Six outgoing 400 V cables leave a distribution board through the floor of an outdoor station. The floor opening needs a closure that holds their glands above the damp cable pit.

- The floor is 3 mm steel. The opening is 636 mm wide and 90 mm deep; its centre is the datum.
- The cables, each with all its phases in one sheath, come from breakers 112 mm apart, in a row centred on the opening.
- Each gland is M63, with a thread 15 mm long. Its locknut is 7 mm thick and 73 mm across flats, and must turn freely inside the opening.
- The closure lies on top of the floor. The board's sides stand 348 mm to left and right, and its front sill begins 72 mm in front of the datum.
- Yearly need: 300.

The plate sits above a damp pit, so I cut it from 5052 aluminium, which can stay bare. Laser cutting needs no tool.

Thickness follows from the glands. Of their 15 mm of thread the nut takes 7 mm, so the plate may be 8 mm at most. At 6 mm, 2 mm of thread stands out beyond the nut.

The six holes are 63.3 mm, 0.3 mm over the thread. They stand 110 mm apart, not 112 mm like the breakers. A nut measures 84.3 mm over its corners. At 112 mm the outer nuts would reach 280 + 42.2 = 322 mm and hit the opening's end at 318 mm. At 110 mm they reach 317 mm and just turn.

The plate laps the opening by 25 mm and measures 686 × 140 mm. That leaves 5 mm to the board's sides and 2 mm to its sill. Six 5.5 mm holes take M5 screws into the floor.

The model, in CadQuery:

```python
"""LV gland plate."""

import cadquery as cq

SCREW_CLEAR = 5.5
LV_GLANDS = (6, 110)  # count, pitch
LV_GLAND_D = 63
LV_PIT = (636, 90)
GLAND_PLATE_T, PLATE_LAP = 6, 25

count, pitch = LV_GLANDS
bays = 1 + LV_PIT[0] // 600

plate = (
    cq.Workplane("XY")
    .box(
        LV_PIT[0] + 2 * PLATE_LAP,
        LV_PIT[1] + 2 * PLATE_LAP,
        GLAND_PLATE_T,
        centered=(True, True, False),
    )
    .edges("|Z")
    .fillet(5)
)

# The screws of a plate that laps an opening.
plate = (
    plate.faces(">Z")
    .workplane(origin=(0, 0, 0))
    .rarray((LV_PIT[0] + PLATE_LAP) / bays, LV_PIT[1] + PLATE_LAP, bays + 1, 2)
    .hole(SCREW_CLEAR)
)

plate = (
    plate.faces(">Z")
    .workplane(origin=(0, 0, 0))
    .rarray(pitch, 1, count, 1)
    .hole(LV_GLAND_D + 0.3)  # gland holes, 0.3 over the thread
)

result = plate
```
